- Job: the right half of a double door round a waste bag. The operator must see the fill level through it.
- Axes: the centre of the machine's half-round rear; x right, y rearward, z up from the floor; angles from x toward y.
- Outside: flat side at x = 400, running into a quarter round of radius 400.
- Neighbours: side cover ends at y = -264; hood and cover above end at z = 1,219; the other door starts at x = -2. A deck rim of radius 395 stops the door.
- Two quarter-turn locks, barrel 16 with flats 14 apart, at 84 degrees: z = 1,196 and z = 300. Their flats lie at right angles to each other.
- Clear pane behind the door, held by six M5 screws; level to be seen from z = 500 to 1,000.
- Two ABS ribs, glued round the inner face and centred at z = 243.5 and 1,167.5, stiffen the door and take its hinges.
- Opened by hand several times a day, indoors.
- 150 a year.

The door curves in one direction only, so it needs no vacuum tool. It is cut flat from 5 mm ABS with all its holes and bent hot over a form. At 5 mm its inner face has a radius of 395 mm and closes on the deck's rim.

It runs from y = -260 round to x = 2, which leaves 4 mm at each upright edge. It is 1,045 mm tall, from z = 172 to 1,217, with 2 mm free under the hood.

The window is 600 mm high, from z = 450 to 1,050, and spans 22 degrees, or 154 mm of arc. That covers the asked range with 50 mm to spare at each end. Its four corners have a radius of 5 mm: a router can't cut them sharp, and ABS cracks from a sharp inner corner. Six 5.5 mm holes stand 15 mm outside its long edges. The lock holes are 16.3 mm across with flats at 14.2 mm, so the barrels can't turn; one is cut a quarter turn from the other.

CAD program (build123d, mm):

```python
"""Bag door right."""

from functools import cache
from build123d import *

HALF = 400
GAP = 2
BAG_SEAM_Y = 1558
ROUND_Y = 1820
DOOR_Z = 172
DOOR_TOP = 1217
DOOR_T = 5
LOCK_HOLE = (16.3, 14.2)
DOOR_LOCK_ANGLE = 84
DOOR_LOCK_Z = 1196
HOOK_Z = 300
WINDOW_ANGLES = (54, 76)
WINDOW_Z = (450, 1050)
WINDOW_R = 5
M5_CLEAR = 5.5
CUT, KEEP = Mode.SUBTRACT, Mode.INTERSECT


def at(origin, z_dir=(0, 0, 1), x_dir=None):
    """A place with its z along z_dir."""
    return Plane(origin, x_dir or ((0, 1, 0) if abs(z_dir[0]) == 1 else (1, 0, 0)), z_dir).location


def span(x0, x1, y0, y1, z0, z1):
    return Solid.make_box(x1 - x0, y1 - y0, z1 - z0, Plane((x0, y0, z0)))


def radial(angle, radius, z):
    """A place on an upright cylinder: z points out, y upward."""
    return Rot(0, 0, angle) * at((radius, 0, z), (1, 0, 0))


def sector(inner, outer, z0, z1, start, end):
    with BuildPart() as piece:
        with BuildSketch(Plane.XZ.rotated((0, 0, start))):
            Polygon((inner, z0), (outer, z0), (outer, z1), (inner, z1), align=None)
        revolve(axis=Axis.Z, revolution_arc=end - start)
    return piece.part


WINDOW_SCREWS = [radial(a, HALF, z) for a in (WINDOW_ANGLES[0] - 2.2, WINDOW_ANGLES[1] + 2.2) for z in (WINDOW_Z[0], sum(WINDOW_Z) / 2, WINDOW_Z[1])]


def lock_hole():
    """Cut-out of a small quarter-turn lock: round, with two flats."""
    with BuildPart() as hole:
        with BuildSketch():
            Circle(LOCK_HOLE[0] / 2)
            Rectangle(LOCK_HOLE[1], 2 * LOCK_HOLE[0], mode=KEEP)
        extrude(amount=2 * DOOR_T, both=True)
    return hole.part


def rear_band(outer, inner):
    """A band that follows the sides and the half-round rear, about the rear's axis."""
    with BuildSketch() as band:
        with Locations((0, -HALF)):
            SlotCenterToCenter(2 * HALF, 2 * outer, rotation=90)
            SlotCenterToCenter(2 * HALF, 2 * inner, rotation=90, mode=CUT)
    return band.sketch


@cache
def bag_door():
    with BuildPart() as door:
        extrude(rear_band(HALF, HALF - DOOR_T), amount=DOOR_TOP)
        add(span(GAP, 500, BAG_SEAM_Y + GAP - ROUND_Y, 500, DOOR_Z, 2200), mode=KEEP)
        with Locations(radial(DOOR_LOCK_ANGLE, HALF, DOOR_LOCK_Z) * Rot(0, 0, 90)):
            add(lock_hole(), mode=CUT)
    return door.part


with BuildPart() as window:
    add(sector(HALF - 20, HALF + 20, *WINDOW_Z, *WINDOW_ANGLES))
    fillet(window.edges().filter_by(GeomType.LINE) - window.edges().filter_by(Axis.Z), WINDOW_R)  # its four corners

with BuildPart() as door:
    add(bag_door())
    add(window.part, mode=CUT)  # level window
    with Locations(*WINDOW_SCREWS):
        Cylinder(M5_CLEAR / 2, 20, mode=CUT)
    with Locations(radial(DOOR_LOCK_ANGLE, HALF, HOOK_Z)):
        add(lock_hole(), mode=CUT)

result = door.part
```
